Light can enter a microplate reader's dark chamber between the housing and the chamber's front wall, round the window where the plate comes out. A seal has to close that gap.
- The chamber's window is 118 x 39 mm and the housing's 116 x 39 mm, on the same centre.
- The gap is 4.0 mm at the centre's height. The housing's face leans by 1°, so the gap is 3.6 mm at 27 mm below the centre and 4.5 mm at 27 mm above.
- The housing's face is flat over a width of 142 mm, up to 28 mm above the centre. Screw heads begin 31 mm below it.
- The carrier passes through both windows, so nothing may hang into them.
- The seal is fitted to the chamber before that goes into the housing, and stays squeezed for the reader's life.
- The chamber is at up to 40 °C.
- 1,200 are needed a year.

The gap isn't even, so the seal must give way by different amounts along its height and still press everywhere. Soft black foam does that, and a flat frame can be die-cut from sheet in one stroke. A plain frame would have nothing to hold it on the chamber's upright wall while the chamber is lowered into the housing, and could slip into the carrier's way. So the sheet is ordered with a self-adhesive back, which goes against the chamber. The die cuts the adhesive and its liner in the same stroke, and the liner is peeled off when the frame is fitted.

The sheet is 6 mm thick. It is squeezed by a third at mid-height, by 40% along the lower edge, where the gap is 3.6 mm, and by 25% along the upper edge, where it is 4.5 mm. No side is left loose.

The frame measures 134 x 55 mm outside, with sides 7 mm wide. That keeps it on the housing's flat face, and 3.5 mm above the screw heads. Its opening is 120 x 41 mm, 1 mm larger all round than the chamber's window, so the foam has some room to bulge before it reaches the carrier's way. The corners are rounded, 3 mm outside and 2 mm inside.

CAD program (OpenSCAD, mm):

```openscad
// Light seal.

$fn = 96;

eps = 0.01;

seal_size = [134, 55];
seal_w = 7;
seal_t = 6;

// A centred rectangle with corners of radius r.
module rounded_rectangle(size, r) {
    offset(r = r)
        square([size[0] - 2 * r, size[1] - 2 * r], center = true);
}

// Foam frame round the chassis window, drawn free; the shell squeezes it by a third.
// Its self-adhesive back is at z = 0, against the chassis.
module light_seal() {
    difference() {
        linear_extrude(height = seal_t)
            rounded_rectangle(seal_size, 3);
        translate([0, 0, -eps])
            linear_extrude(height = seal_t + 2 * eps)
                rounded_rectangle([for (size = seal_size) size - 2 * seal_w], 2);
    }
}

light_seal();
```
